Close the short end of a lift-off tray with a piece that fits between two side pieces 302 mm apart. The tray's core is 14 mm thick and has a groove 5 mm wide and 9 mm deep in its end face, the datum. Two table legs stand 21 mm beyond the datum at their nearest, and the tray must drop between them and lift out freely from 30 to 65% humidity. A 0.6 mm facing goes over both sides afterwards, and the finished edge is handled daily. The yearly number is 1,000.

The plywood edge has to be covered, yet every millimetre of solid wood here swells toward the legs. A teak strip 20 mm wide, with its grain along the tray's end, changes by only 20 x 0.011 = 0.22 mm in a year, even flat-sawn, and leaves 1 mm to the legs' round.

Its tongue runs the full 302 mm and is 4.8 mm thick and 8 mm deep: 0.2 mm thinner than the groove and 1 mm short of its floor, for glue.

The strip is routed from squared stock with some excess, glued on and levelled with the core. The outer edge is cut straight and rounded to 3 mm only after the facings are on, so strip and facing share one clean curve.

The part in CadQuery (millimetres):

```python
"""End lipping. Lies between the side lippings. Its glue face is y = 0."""

import cadquery as cq

TOP_W = 432
CORE_T = 14  # levelled from 15 mm plywood
VENEER_T = 0.6
TOP_T = CORE_T + 2 * VENEER_T
EDGE_R = 3
SIDE_LIP_W = 65
END_LIP_W = 20
CORE_W = TOP_W - 2 * SIDE_LIP_W
GROOVE_W = 5
GROOVE_DEPTH = 9
TONGUE_T = GROOVE_W - 0.2
TONGUE_W = GROOVE_DEPTH - 1

# The end of the panel as routed, with the facings on; the core layer below takes their thickness off again.
panel_end = (
    cq.Workplane("XY")
    .box(CORE_W, END_LIP_W, TOP_T, centered=(True, False, True))
    .edges("|X and >Y")
    .fillet(EDGE_R)
)

core_layer = cq.Workplane("XY").box(CORE_W, END_LIP_W, CORE_T, centered=(True, False, True))
tongue = (
    cq.Workplane("XY")
    .box(CORE_W, TONGUE_W, TONGUE_T, centered=(True, False, True))
    .translate((0, -TONGUE_W, 0))
)

result = panel_end.intersect(core_layer).union(tongue)
```
